Design the short upper strip of a robot's folding front door: it hangs at a right angle from a 495 mm wide acrylic roof flap, swings up with it through 90° until it lies level, and carries the lower door panel on two hinges. From the hinge axis, the flap's underside is 64 mm above, the strip's inner face is 5 mm ahead, the lower panel begins 0.5 mm below, and each hinge, centred 217 mm either side of the middle, has two M3 screws 16 mm above the axis and 16 mm apart, inside 6 mm bosses that enter 5.5 mm deep from the front. Door tracks stand 499.9 mm apart at its ends; when open it bears the lower panel's 16 N and up to 40 N from a hand at the axis, and 200 are made each year for rooms of 15 to 35 °C.

The strip hangs from an acrylic flap, so I make it of clear acrylic too and glue its top edge to the flap, with no brackets in view. It is a flat laser-cut piece, 495 × 63.5 × 6 mm. It is annealed before gluing, because the laser leaves stresses in the edge and the cement would craze it.

The load that matters comes with the door open, when the strip lies level and is held only by the glued edge. There 16 + 40 = 56 N acts 64 mm out, which is 3.6 N m. Over an edge 495 mm long and 6 mm thick the modulus is 495 × 6² / 6 = 2,970 mm³, so the glue would see 1.2 MPa if all of it shared the load. But the load comes in through two hinges near the ends, and a hand at one end puts 8 + 40 = 48 N on one of them, which is 3.1 N m. Spreading at 45° from the screws, this reaches only some 86 mm of the edge, with a modulus of 86 × 6² / 6 = 516 mm³, so the glue there sees about 6 MPa. A polymerising acrylic cement holds several times that.

The 6 mm thickness also takes the 5.5 mm bosses without letting them through, so the hinge clamps the sheet and not the boss ends. Cast sheet sold as 6 mm may be as thin as 5 mm, so I order it at no less than 5.6 mm. Their four holes are 6.5 mm, with play to line up the hinges.

The lower edge stops 0.5 mm above the hinge axis, which leaves 1 mm to the lower panel. Each end clears its track by about 2.5 mm.

The model, in CadQuery:

```python
"""Upper leaf: the strip with the door closed, its front toward -Y.

Z = 0 is the height of the hinge axis; Y = 0 is the strip's inner face, 5 mm ahead of that axis.
"""

import cadquery as cq

SIDES = (-1, 1)
POST_Z = 30
POST_L = 484
ROOF_Z = POST_Z + POST_L
DOOR_W = 495
DOOR_T = 6
FOLD_Z = 450
DOOR_GAP = 0.5
HINGE_X = 217
HINGE_HOLE = (16, 8)

HINGE_HOLES = [(s * HINGE_X + dx, HINGE_HOLE[0]) for s in SIDES for dx in (-HINGE_HOLE[1], HINGE_HOLE[1])]

result = (
    cq.Workplane("XY")
    .box(DOOR_W, DOOR_T, ROOF_Z - FOLD_Z - DOOR_GAP, centered=(True, False, False))
    .translate((0, -DOOR_T, DOOR_GAP))
    .faces("<Y")
    .workplane(origin=(0, 0, 0))
    .pushPoints(HINGE_HOLES)
    .hole(6.5)
)
```
